Four small thrusters steer an underwater crawler, each hung from its own bracket on the inner face of a side plate, which makes 80 brackets a year. With the datum on that face, level with the thruster's foot and midway along it, the plate has two M6 clearance holes 36 mm apart and 43 mm up, while the foot faces upward, centred 43 mm from the plate, with two M5 threads 28 mm apart along the thrust line. That line is turned 30° from fore-and-aft, to one side on two thrusters and to the other side on the other two; the thrust is 80 N, 65 mm below the foot, in salt water and within reach of hands.

Two faces at right angles call for an angle: 60 mm sawn from 63.5 x 63.5 x 6.35 mm 6061-T6, drilled in a jig, tumbled to take the edges off, and anodised.

Left- and right-handed brackets would mean two part numbers and mix-ups at assembly. Instead the level leg has four 5.5 mm holes, a pair for each direction of toe, and a thruster uses two of them. They lie 36 and 50 mm from the plate and 12.1 mm either side of the middle, so 8.5 mm of metal stays between neighbours.

The sideways half of the thrust, 40 N, acts 65 + 43 = 108 mm below the plate's screws. When it pulls away from the plate, it bends the upright leg there with 4.3 Nm, or 4,320/(46.8 · 6.35²/6) = 14 MPa between the holes. The thickness is therefore ample for thrust and leaves a reserve for knocks.

The model, in CadQuery:

```python
"""Thruster bracket. Drilled for a thruster toed either way."""

import cadquery as cq

CLEAR = {3: 3.4, 4: 4.5, 5: 5.5, 6: 6.6, 8: 9, 10: 11, 12: 13}
PLATE = 6.35
FRAME_W, SIDE_T = 900, 15
SIDE_OUT = FRAME_W / 2
SIDE_IN = SIDE_OUT - SIDE_T
ANGLE_LEG = 63.5
THRUSTER_SCREWS = 28
SIDE_THRUSTER_X = 392
TOE = 30
BRACKET_L, BRACKET_BOLTS, BRACKET_BOLT_Z = 60, 36, 43
SIDES = (-1, 1)  # left, right

ANGLE = [(0, 0), (ANGLE_LEG, 0), (ANGLE_LEG, PLATE), (PLATE, PLATE), (PLATE, ANGLE_LEG), (0, ANGLE_LEG)]

bracket = cq.Workplane("XZ").polyline(ANGLE).close().extrude(BRACKET_L / 2, both=True)

for a in SIDES:
    feet = (
        cq.Workplane("XY", origin=(SIDE_IN - SIDE_THRUSTER_X, 0, 0))
        .polarArray(THRUSTER_SCREWS / 2, 90 + a * TOE, 360, 2)
        .circle(CLEAR[5] / 2)
        .extrude(PLATE)
    )
    bracket = bracket.cut(feet)

bolts = (
    cq.Workplane("YZ")
    .pushPoints([(s * BRACKET_BOLTS / 2, BRACKET_BOLT_Z) for s in SIDES])
    .circle(CLEAR[6] / 2)
    .extrude(PLATE)
)
bracket = bracket.cut(bolts)

result = bracket
```
